The receiver arm of a bench ellipsometer swings on a level pivot; this part joins the arm's block to the pivot spindle, carries the index ring and shows the angle of incidence. Measured back from the block's flat face, the spindle's Ø79.8 flange seats at 17 mm, and flange and index ring (Ø113.6 × 4) both end at 28.7 mm, with the frame's boss at 29 mm; an M8 screw on the axis and two Ø5 dowels, 28 mm either side of the beam line, pass through to the block. Counted from the sample's direction toward the arm's upper side, the ring's Ø4 dowels lie at 20° and 200° and its M3 screws at 65°, 155°, 245° and 335°, all on 49 mm radius, and the mark for incidence θ belongs at 90° − θ, from 50° to 90° by 5°, read at a fixed hollow face of Ø120.6; a leaning hand brings 21 N m, and 30 are needed a year.

Everything here is round about the pivot, so the disc is turned from 6061-T6, then drilled and black anodised. The marks are engraved last, so that they show bright on black. Its Ø120 rim leaves 0.3 mm to the fixed face, and its 28.7 mm length leaves 0.3 mm to the boss.

The front is a cone, from Ø100 to Ø120 over 16 mm, which turns the scale toward someone standing before the machine. Marks are 7 mm long at the tens and 4.5 mm at the fives, cut 0.2 mm deep.

Behind, a Ø80 pocket takes the flange, and a Ø114 recess takes the ring with 0.4 mm of play, so that the dowels alone locate it. Their holes are 0.02 mm under size for a press fit.

The 17 mm web between block and flange takes the 21 N m from the block by two dowels 56 mm apart, with 375 N on each.

CAD program (build123d, mm):

```python
"""Receiver disc. z = 0 lies on the block's flat face and z runs back; in the result y points to the sample and -x to the arm's upper side."""

import math
from build123d import *

PITCH = {2: 0.4, 2.5: 0.45, 3: 0.5, 4: 0.7, 5: 0.8, 6: 1, 8: 1.25}
CLEARANCE = {2: 2.4, 2.5: 2.9, 3: 3.4, 4: 4.5, 5: 5.5, 6: 6.6, 8: 9}
DRILL_POINT = 0.3  # height of a 118 degree point, times the diameter
DOWEL_GRIP = 0.02  # a pressed dowel's hole is reamed so much under size
EDGE = 0.4
BOSS_Y = 92
SIDES = (-1, 1)  # source, receiver
INCIDENCE, INCIDENCE_MAX, INCIDENCE_STEP = 50, 90, 5
SWING = INCIDENCE_MAX - INCIDENCE
ANGLES = range(INCIDENCE, INCIDENCE_MAX + 1, INCIDENCE_STEP)
MID_ANGLE = INCIDENCE + SWING / 2
BLOCK_REAR = 63
DISC_D, DISC_FACE_D, DISC_CONE, DISC_GAP = 120, 100, 16, 0.3
DISC_T = BOSS_Y - DISC_GAP - BLOCK_REAR
TICK_TOOL, TICK_DEPTH, TICK_LONG, TICK_SHORT = 1, 0.2, 7, 4.5
SPINDLE_Y = 80
FLANGE_D = 80
ARM_DOWELS = [(side * 28, 0) for side in SIDES]
ARM_M = 8
RING_OD = 114
RING_T = 4
RING_THREAD = 7
RING_SCREW_R = 49
RING_SCREWS = (45, 135, 225, 315)
RING_DOWELS = (90, 270)
RING_DOWEL_IN = 6.5
DOWN = (Align.CENTER, Align.CENTER, Align.MAX)
TOP = Rot(0, 0, 0)


def level(points, z, way=TOP):
    """Places at the points (x, y) on the level z."""
    return [Pos(x, y, z) * way for x, y in points]


def circle(radius, angles):
    return [(radius * math.cos(math.radians(a)), radius * math.sin(math.radians(a))) for a in angles]


def outline(*points):
    """Half section of a turned piece through the points (diameter, z)."""
    with BuildSketch(Plane.XZ) as section:
        with BuildLine():
            Polyline(*[(d / 2, z) for d, z in points], close=True)
        make_face()
    return section.sketch


def steps(start, *stages, bore=0):
    """Half section of a stepped round that begins at z = start; a stage is (diameter, z of its end)."""
    points = [(bore, start)]
    for d, end in stages:
        points += [(d, points[-1][1]), (d, end)]
    return outline(*points, (bore, points[-1][1]))


def rims(part, *which):
    """The circular edges (diameter, z) about the z axis."""
    circles = part.edges().filter_by(GeomType.CIRCLE)
    return [e for e in circles for d, z in which if abs(2 * e.radius - d) < 0.001 and (e.arc_center - Vector(0, 0, z)).length < 0.001]


def bore(d, depth):
    Cylinder(d / 2, depth, align=DOWN, mode=Mode.SUBTRACT)


def drill(d, depth):
    point = Solid.make_cone(d / 2, 0, DRILL_POINT * d, Plane((0, 0, -depth), z_dir=(0, 0, -1)))
    add(Solid.make_cylinder(d / 2, depth, Plane((0, 0, 0), z_dir=(0, 0, -1))).fuse(point), mode=Mode.SUBTRACT)


def tap(m, depth):
    """Blind thread; the core hole goes two pitches further."""
    bore(m, depth)
    drill(m - PITCH[m], depth + 2 * PITCH[m])


def tick(start, heading, length):
    """A line as a ball-nosed engraver cuts it; start lies on the path of the ball's centre."""
    path = Plane(start, z_dir=heading)
    line = Solid.make_cylinder(TICK_TOOL / 2, length + TICK_TOOL, path.offset(-TICK_TOOL))
    add(line.fuse(Solid.make_sphere(TICK_TOOL / 2, path.offset(length), 0, 90)), mode=Mode.SUBTRACT)


def disc_ticks(side):
    """The scale of incidence, on the cone."""
    slope = Vector((DISC_FACE_D - DISC_D) / 2, 0, -DISC_CONE).normalized()
    start = Vector(DISC_D / 2, 0, DISC_CONE) + Vector(-slope.Z, 0, slope.X) * (TICK_TOOL / 2 - TICK_DEPTH)
    turns = {angle: 90 + side * (90 - angle) for angle in ANGLES}
    return [(start.rotate(Axis.Z, turn), slope.rotate(Axis.Z, turn), TICK_SHORT if angle % 10 else TICK_LONG) for angle, turn in turns.items()]


def make_source_disc():
    with BuildPart() as disc:
        revolve(outline((0, 0), (DISC_FACE_D, 0), (DISC_D, DISC_CONE), (DISC_D, DISC_T), (0, DISC_T)))
        revolve(steps(SPINDLE_Y - BLOCK_REAR, (FLANGE_D, DISC_T - RING_T), (RING_OD, DISC_T)), mode=Mode.SUBTRACT)
        chamfer(rims(disc, (DISC_D, DISC_T), (FLANGE_D, DISC_T - RING_T)), EDGE)
        Hole(CLEARANCE[ARM_M] / 2)
        with Locations(level(ARM_DOWELS, DISC_T)):
            bore(5, DISC_T)
        with Locations(Pos(0, 0, DISC_T - RING_T) * Rot(0, 0, 90 + MID_ANGLE)):
            with Locations(circle(RING_SCREW_R, RING_SCREWS)):
                tap(3, RING_THREAD)
            with Locations(circle(RING_SCREW_R, RING_DOWELS)):
                drill(4 - DOWEL_GRIP, RING_DOWEL_IN + 1)
        for line in disc_ticks(SIDES[0]):
            tick(*line)
    return disc.part


with BuildPart() as disc:
    mirror(make_source_disc(), Plane.YZ)

result = disc.part
```
